We need the clear display lens for the right side of half-rim eyeglasses. Opticians later swap it for a prescription lens of the same outline, so it must be made the way their machines work: their wheels cut an edge groove 0.6 mm wide and 0.4 mm deep.

Its middle sits 36 mm from the midline of the face. Room around that middle is 60 mm wide and 36 mm high. The upper edge is held by a nylon tongue 0.55 mm thick that reaches 0.4 mm into the lens; a 0.55 mm nylon cord under tension holds the lower edge and should barely show.

The glasses stand on this lens's lower edge, with up to 2.5 N on it. Keep it under 5 g and free of optical power. Yearly need: 40,000.

Weight picks the material. At about 54 by 32 mm and 1.9 mm thick, the lens has some 1,500 mm² of face, so acrylic gives 3.4 g where glass would give about 7 g.

Both faces are spheres about one centre, with a mean radius of 116 mm. The thickness is therefore even and the lens has practically no power. A plain blank is injection moulded, then edged and grooved like any prescription lens.

The groove runs all round in the middle of the edge and follows the curve, 0.6 mm wide and 0.4 mm deep. It leaves a lip of 0.65 mm on each side to hold tongue and cord. The cord stands out by no more than 0.15 mm. The outline is four shallow arcs joined by corner radii of 6 to 10 mm, so the cord and the frame follow it without a kink.

Left square, the corners between the faces and the edge would be sharp, and they lie bare along the bottom, near the wearer's cheek. Both corners therefore have the optician's usual safety bevel, 0.2 mm at 45°. It leaves 0.45 mm of each lip's outer face and doesn't touch the groove.

The part in CadQuery (millimetres):

```python
"""Right lens. Display lens of even thickness, grooved and bevelled all round.

Origin in the lens's middle, x toward the temple, y up, z toward the eye.
"""

from math import degrees
import cadquery as cq

RIGHT = 1
LENS_CURVE, LENS_T = 116, 1.9  # 4.5 dioptres
LENS_CENTRE = cq.Vector(0, 0, LENS_CURVE)
LENS_SHAPE = [  # corner, its radius, radius of the side that follows it
    ((-26.6, 14), 7, 125), ((26.4, 13.5), 6.5, 45), ((22.5, -14.1), 6, 130), ((-20.5, -13.1), 10, 38)]
GROOVE_W, GROOVE_DEEP = 0.6, 0.4  # the optician's standard nylon groove
BEVEL = 0.2  # safety bevel on both corners of the edge, at 45 degrees
RIM_ENDS = (-26, -3.3), (27, -0.4)


def handed(shape, side):
    return shape if side == RIGHT else shape.mirror("YZ")


def lens_edge():
    """The arcs of the lens's edge, clockwise on its sphere, parted where the rim ends and the cord begins."""
    outline = cq.Workplane("XY").moveTo(*LENS_SHAPE[0][0])
    for (_, _, radius), (end, _, _) in zip(LENS_SHAPE, LENS_SHAPE[1:] + LENS_SHAPE[:1]):
        outline = outline.radiusArc(end, radius)
    shape = cq.Face.makeFromWires(outline.wire().val())
    for corner, radius, _ in LENS_SHAPE:
        nearest = min(shape.Vertices(), key=lambda v: (v.Center() - cq.Vector(*corner)).Length)
        shape = shape.fillet2D(radius, [nearest])
    nose, temple = (cq.Vector(*end) for end in RIM_ENDS)
    shape = shape.split(cq.Face.makePlane(200, 200, nose, cq.Vector(0, 0, 1).cross(temple - nose)))

    pole, arcs = LENS_CENTRE * 2, []
    for edge in shape.Edges():
        if edge.geomType() != "CIRCLE":
            continue
        rays = [edge.positionAt(u) - pole for u in (0, 0.5, 1)]
        points = [pole + ray * (pole.Length / ray.Length) ** 2 for ray in rays]  # on the sphere, still tangent arcs
        arcs.append(cq.Edge.makeThreePointArc(*(points if points[0].cross(points[2]).z < 0 else points[::-1])))
    return arcs


def across(path, u):
    """The plane across the lens's edge: x out of the lens, y toward the eye."""
    point, tangent = path.positionAt(u), path.tangentAt(u)
    return cq.Plane(origin=point, xDir=(LENS_CENTRE - point).cross(tangent), normal=tangent)


def wound(section, arcs):
    strip = None
    for arc in arcs:
        plane = across(arc, 0)
        centre = arc.arcCenter()
        piece = cq.Workplane(plane).polyline(section).close().revolve(
            degrees(arc.Length() / arc.radius()),
            plane.toLocalCoords(centre).toTuple(),
            plane.toLocalCoords(centre + arc.normal()).toTuple(),
        )
        strip = piece if strip is None else strip.union(piece, clean=False)
    return strip


side = RIGHT

edging = [
    (-LENS_T / 2 - BEVEL, LENS_T), (0, LENS_T / 2 - BEVEL),  # the bevel's slope, run on past the face
    (0, GROOVE_W / 2), (-GROOVE_DEEP, GROOVE_W / 2), (-GROOVE_DEEP, -GROOVE_W / 2), (0, -GROOVE_W / 2),
    (0, BEVEL - LENS_T / 2), (-LENS_T / 2 - BEVEL, -LENS_T), (LENS_T, -LENS_T), (LENS_T, LENS_T)]
lens = (
    cq.Workplane("XZ", origin=LENS_CENTRE.toTuple())
    .sphere(LENS_CURVE + LENS_T / 2)
    .cut(cq.Workplane("XZ", origin=LENS_CENTRE.toTuple()).sphere(LENS_CURVE - LENS_T / 2))
    .cut(wound(edging, lens_edge()), clean=False)
    .solids("<Z")
)

result = handed(cq.Workplane(obj=lens.val()), side)
```
